A robot's turret must turn half a turn each way and then stop just beyond. This part is thrown from side to side by a dog on the turret and blocks it at either end. It pivots on a 25 mm pin, 26 mm long between base and head, whose axis points at the swing axis; take that pin as datum. Two cast cheeks end 116 mm above it, 72 mm to either side. The dog is 50 mm wide, passes 184 to 228 mm above the pin and pushes 314 mm from the swing axis. The base's foot lies 38 mm below the pin, and other castings begin some 240 mm above it. The part turns on a land that is milled 58 mm across round the pin; below the land the casting stands 4 mm proud. The part must hold 7,840 N m of swing torque unharmed, and absorb 5 kJ once in an overrun, after which it is replaced. We need 400 a year.

The torque puts 7,840 / 0.314 = 25 kN on the lever, at the dog's lower edge. That is 68 mm above the cheek on which the lever leans, so it bends with 1.7 kN m. A section 25 mm thick and 56 mm wide then bears 130 MPa, well below the yield of S355.

In an overrun the lever should bend and not break, which calls for a ductile plate steel. Its plastic moment is 25 x 56² / 4 x 345 = 6.8 kN m, so a bend of 42° takes the 5 kJ.

The 56 mm width also lets the lever lean 20° before it meets a cheek. It reaches 234 mm above the pin, which covers the dog's height when upright. The foot is rounded to turn above the base, and the 25.5 mm hole runs freely on the pin. The foot's corners reach 28.4 mm from the pin's axis, 0.6 mm short of the land's edge, and the play on the pin lets the lever hang 0.25 mm lower. The 0.3 mm left is less than a laser cut through 25 mm plate can stray, so the foot as drawn may rub on the proud casting. Its lower edge must rise 2 mm, to 26 mm below the pin; with the same rounding the corners then pass the casting with over 1 mm to spare. The outline is flat, so it is laser-cut from 25 mm plate and blackened.

CAD program (OpenSCAD, mm):

```openscad
// Stop lever, drawn upright: y runs up, z along the pin away from the base; the origin is on the pin's axis, at the face toward the base.

$fn = 96;

LEVER_L = 234;
LEVER_W = 56;
LEVER_T = 25;
LEVER_PIN_D = 25;

r = LEVER_W / 2;
foot_r = r - 1;
top_r = 6;
eps = 0.1;

module outline() {
    hull()
        for (s = [-1, 1]) {
            translate([s * (r - foot_r), foot_r - r]) circle(foot_r);
            translate([s * (r - top_r), LEVER_L - top_r]) circle(top_r);
        }
}

difference() {
    linear_extrude(LEVER_T) outline();
    translate([0, 0, -eps]) cylinder(d = LEVER_PIN_D + 0.5, h = LEVER_T + 2 * eps);
}
```
